Carry the dust bin of a floor cleaning robot, and the units round it. Datum: floor on the robot's centreline, 300 mm behind its nose; x left, y rearward, z up.

- Bin: 270 wide, 130 deep, 50 N loaded; slides in from the rear, front at y 176, underside z 185.
- Deck underside z 339, M4 screw holes at x ±100, y 183. Base plate top z 120, M4 nuts at x ±54, y 310.
- Blower, ahead of the bin: axis x 80, z 253; three M4 rubber mounts ending at y 168 on a 132 mm circle, one toward +x. Impeller from y 145.5; fingers kept out to ISO 13857.
- Duct, 40 mm, reaching the bin at x -85, z 282.
- Lift gearbox: rounded end, radius 18, to x 0, y 167, between z 248 and 293; stay 4 mm clear.
- Charging contacts: back at y 300, z 143, M4 at x ±30, central lead.
- Bin sensor: x -106, z 246, M3 screws 30 apart.
- 300 a year.

One bent sheet can be wall, shelf and leg together, so I fold 2 mm mild steel: a flange under the deck, a wall at y 168, a shelf at z 185, a leg whose rear face is at y 300, and a foot on the base plate. Two upturned edges guide the bin with 2 mm of play each side. As a beam 130 mm long and 260 wide, the shelf sees about 9 MPa under 50 N.

The wall carries the blower. One mount lies beyond the sheet's edge, so an ear reaches out to it. Air passes through four slots 7.5 mm wide; from the bin's side the impeller is 24.5 mm away, where the standard asks 20.

A 42 mm hole passes the duct. A window of 24 x 55 mm lets the gearbox float by. The top flange and the sensor use clinch nuts, since screws arrive from the other side. All openings are laser cut before bending, and powder coat protects the piece.

The model, in CadQuery:

```python
"""Bin cradle."""

import math
import cadquery as cq

Z = cq.Vector(0, 0, 1)
SIDES = (1, -1)  # left, right
CLEAR = {3: 3.4, 4: 4.5, 5: 5.5, 6: 6.6}
CLINCH_HOLE = {3: 4.2, 4: 5.4, 5: 6.4}  # for self-clinching nuts and standoffs
PLATE = 3


def both(*points):
    """Each point on the left and on the right."""
    return [(s * x, *rest) for x, *rest in points for s in SIDES]


def ring(centre, d, count, start=0):
    """Points on a bolt circle."""
    turns = [math.radians(start + 360 * k / count) for k in range(count)]
    return [(centre[0] + d / 2 * math.cos(a), centre[1] + d / 2 * math.sin(a)) for a in turns]


REAR = 330
CONTACTS_Z = 143
BASE_Z, DECK_Z = 117, 339
BASE_TOP = BASE_Z + PLATE
BASE_REAR = 318
SENSOR_PITCH = 30
LIFT_PIN_Z = 304
FLOAT = 15
DUCT_X = -85
HOSE_D = 40
BULKHEAD_Y, CRADLE_T, CRADLE_Z, CRADLE_LEG_Y, INLET_Z = 168, 2, 185, 300, 282
CRADLE_TOP_SCREWS, CRADLE_FOOT_SCREWS = both((100, 183)), both((54, 310))
CONTACT_HOLES = both((30, CONTACTS_Z))
BLOWER_AT = (80, 253)
BLOWER_PCD = 132
BIN = (270, 130, 135)
BIN_SENSOR_AT = (-106, 246)


def folded(path, t, length, on):
    """A bent strip: the sheet lies to the left of the path, and each bend has an inside radius of t."""
    points = [cq.Vector(*p) for p in path]
    ways = [(b - a).normalized() for a, b in zip(points, points[1:])]
    lefts = [Z.cross(w) for w in (ways[0], *ways, ways[-1])]
    others = [p + (a + b) * (t / (1 + a.dot(b))) for p, a, b in zip(points, lefts, lefts[1:])]
    section = cq.Sketch().polygon([*points, *others[::-1], points[0]])
    for k in range(1, len(points) - 1):
        radii = (2 * t, t) if ways[k - 1].cross(ways[k]).z > 0 else (t, 2 * t)
        for corner, r in zip((points[k], others[k]), radii):
            nearest = cq.selectors.NearestToPointSelector(corner.toTuple())
            section = section.reset().vertices(nearest).fillet(r)
    return on.placeSketch(section.reset()).extrude(length)


LIFT_NECK = FLOAT + 11  # from the lift's pin down to the top of its gearbox, at rest
GEARBOX_H = 30
LIFT_WINDOW, LIFT_WINDOW_Z = (24, GEARBOX_H + FLOAT + 10, 5), LIFT_PIN_Z - LIFT_NECK + (FLOAT - GEARBOX_H) / 2

under, guide = CRADLE_Z - CRADLE_T, BIN[0] / 2 + 2
blower_mounts = ring(BLOWER_AT, BLOWER_PCD, 3)

# each plane lies on one face of the sheet, with the sheet on its positive side
bulkhead = cq.Workplane("XZ", origin=(0, BULKHEAD_Y + CRADLE_T, 0))
leg = cq.Workplane("XZ", origin=(0, CRADLE_LEG_Y, 0))
top = cq.Workplane("XY", origin=(0, 0, DECK_Z - CRADLE_T))
foot = cq.Workplane("XY", origin=(0, 0, BASE_TOP))

cradle = folded(
    [
        (BULKHEAD_Y + 24, DECK_Z),
        (BULKHEAD_Y, DECK_Z),
        (BULKHEAD_Y, under),
        (CRADLE_LEG_Y - CRADLE_T, under),
        (CRADLE_LEG_Y - CRADLE_T, BASE_TOP),
        (BASE_REAR + 1, BASE_TOP),
    ],
    CRADLE_T,
    260,
    cq.Workplane("YZ", origin=(-130, 0, 0)),
)

# the leg is narrower than the shelf
cradle = cradle.cut(
    cq.Workplane("XY", origin=(0, CRADLE_LEG_Y - 6, BASE_Z))
    .pushPoints(both(((64 + 131) / 2, 0)))
    .box(131 - 64, REAR - CRADLE_LEG_Y + 6, CRADLE_Z + 1 - BASE_Z, centered=(True, False, False))
)

w = guide + CRADLE_T
channel = folded(
    [(-w, 22), (-w, 0), (w, 0), (w, 22)],
    CRADLE_T,
    CRADLE_LEG_Y - 10 - (BULKHEAD_Y + 28),
    cq.Workplane("XZ", origin=(0, CRADLE_LEG_Y - 10, under)),
)
blower_pad = (
    bulkhead.pushPoints([(blower_mounts[0][0] - 18, BLOWER_AT[1])])
    .rect(60, 40)
    .extrude(CRADLE_T)
    .edges("|Y")
    .fillet(10)
)
cradle = cradle.union(channel).union(blower_pad)

cradle = cradle.cut(bulkhead.pushPoints([(DUCT_X, INLET_Z)]).circle((HOSE_D + 2) / 2).extrude(CRADLE_T))
cradle = cradle.cut(bulkhead.pushPoints(blower_mounts).circle(CLEAR[4] / 2).extrude(CRADLE_T))
for x, long in both((5, 42), (15, 30)):  # a grille that keeps fingers from the impeller, to ISO 13857
    cradle = cradle.cut(
        bulkhead.pushPoints([(BLOWER_AT[0] + x, BLOWER_AT[1])]).slot2D(long, 7.5, 90).extrude(CRADLE_T)
    )

cradle = cradle.cut(leg.pushPoints(CONTACT_HOLES).circle(CLEAR[4] / 2).extrude(CRADLE_T))
cradle = cradle.cut(
    leg.pushPoints([(0, CONTACTS_Z)]).rect(28, 16).extrude(CRADLE_T).edges("|Y").fillet(4)
)

# the mop lift's gearbox floats past it
cradle = cradle.cut(
    bulkhead.pushPoints([(0, LIFT_WINDOW_Z)])
    .rect(LIFT_WINDOW[0], LIFT_WINDOW[1])
    .extrude(CRADLE_T)
    .edges("|Y")
    .fillet(LIFT_WINDOW[2])
)

cradle = cradle.cut(bulkhead.pushPoints([BIN_SENSOR_AT]).slot2D(17, 10).extrude(CRADLE_T))
cradle = cradle.cut(
    bulkhead.pushPoints(ring(BIN_SENSOR_AT, SENSOR_PITCH, 2)).circle(CLINCH_HOLE[3] / 2).extrude(CRADLE_T)
)
cradle = cradle.cut(top.pushPoints(CRADLE_TOP_SCREWS).circle(CLINCH_HOLE[4] / 2).extrude(CRADLE_T))
cradle = cradle.cut(foot.pushPoints(CRADLE_FOOT_SCREWS).circle(CLEAR[5] / 2).extrude(CRADLE_T))

result = cradle
```
